This part joins the two cylinder tubes of a two-stage cryopump cold head and takes up to 27 W from the radiation shield at about 80 K. From its lower face, the upper tube (73.03 mm outside, 70 mm bore) starts at +12 mm and the lower tube (31.75 mm outside, 30 mm bore) ends at +10 mm; a 30 mm seal must slide down into the lower tube, and the upper displacer's 69.7 mm body comes down to +14.5 mm. The shield, with a 70 mm central hole, lies against the lower face on 0.2 mm foil, held by six M4 screws on 90 mm, starting at 30° and entering 9.5 mm, and two thin sensor leads must get out over it at 0° and be cooled on the way. Inside is helium at up to 2.5 MPa, outside is high vacuum, and 300 are needed a year.

Heat has to cross from the shield to the cold helium, and the same piece must close a pressure vessel. Oxygen-free copper conducts well at 80 K and brazes cleanly in a vacuum furnace. The part is turned from bar, and both tube seats must share an axis.

The 100 mm disc gives the shield a contact ring 15 mm wide. Its M4 threads run right through the 14 mm thickness, so they trap no gas.

The upper tube sits 18 mm deep in an 80 mm hub. Helium pulls on that joint with 2.5 × π/4 × 70² = 9.6 kN, or 2.3 MPa in the braze. The lower tube sits 10 mm deep, under a 2 mm lip that stops it in the furnace; a 1.5 mm cone on the lip leads the seal in.

A 3.2 mm square groove at 0°, between two screws, takes the leads across cold copper and leaves 8.8 mm of floor above it.

The model, in build123d:

```python
"""First station."""

from math import cos, radians, sin
from build123d import *

LEAD_IN = 0.7
BORE1 = 70
TUBE1 = 73.025
STATION1_D = 100
FLOOR1 = 12
STATION1_PCD = 90
BORE2 = 30
TUBE2 = 31.75
STATION_T = 14
STATION_H = 30
BRAZE_GAP = 0.08
LIP_H, LIP_PLAY, LIP_CONE = 2, 0.4, 1.5  # over the lower tube's mouth: stops it in the furnace and leads the displacer in
LEAD_SLOT, LEAD_SLOT_R = 3.175, 30


def polar(r, *angles):
    return [(r * cos(radians(a)), r * sin(radians(a))) for a in angles]


def circle_of(r, n, start=0):
    return polar(r, *[start + i * 360 / n for i in range(n)])


SHIELD_SCREWS = circle_of(STATION1_PCD / 2, 6, 30)


def rod(d, z0, z1, mode=Mode.ADD):
    with Locations((0, 0, (z0 + z1) / 2)):
        Cylinder(d / 2, abs(z1 - z0), mode=mode)


def bore(d, z0, z1):
    rod(d, z0, z1, Mode.SUBTRACT)


def holes(places, d, z0, z1, plane=Plane.XY):
    with Locations(plane), Locations(*places):
        bore(d, z0, z1)


def countersink(d, mouth, size=LEAD_IN):
    with Locations(mouth * Pos(Z=-size / 2)):
        Cone(d / 2, d / 2 + size, size, mode=Mode.SUBTRACT)


def tube_mouth(inner, outer, z0, z1):
    bore(outer + BRAZE_GAP, z0, z1 - LIP_H)
    bore(inner + LIP_PLAY, z0, z1)
    countersink(inner + LIP_PLAY, Pos(Z=z1), LIP_CONE)


with BuildPart() as station:
    rod(STATION1_D, 0, STATION_T)
    rod(BORE1 + 10, 0, STATION_H)
    bore(TUBE1 + BRAZE_GAP, FLOOR1, STATION_H)
    tube_mouth(BORE2, TUBE2, 0, FLOOR1)
    holes(SHIELD_SCREWS, 4, 0, STATION_T)
    with BuildSketch():  # the diode's leads pass the shield here, and are cooled
        SlotCenterPoint((STATION1_D / 2, 0), (LEAD_SLOT_R, 0), LEAD_SLOT)
    extrude(amount=LEAD_SLOT, mode=Mode.SUBTRACT)

result = station.part
```
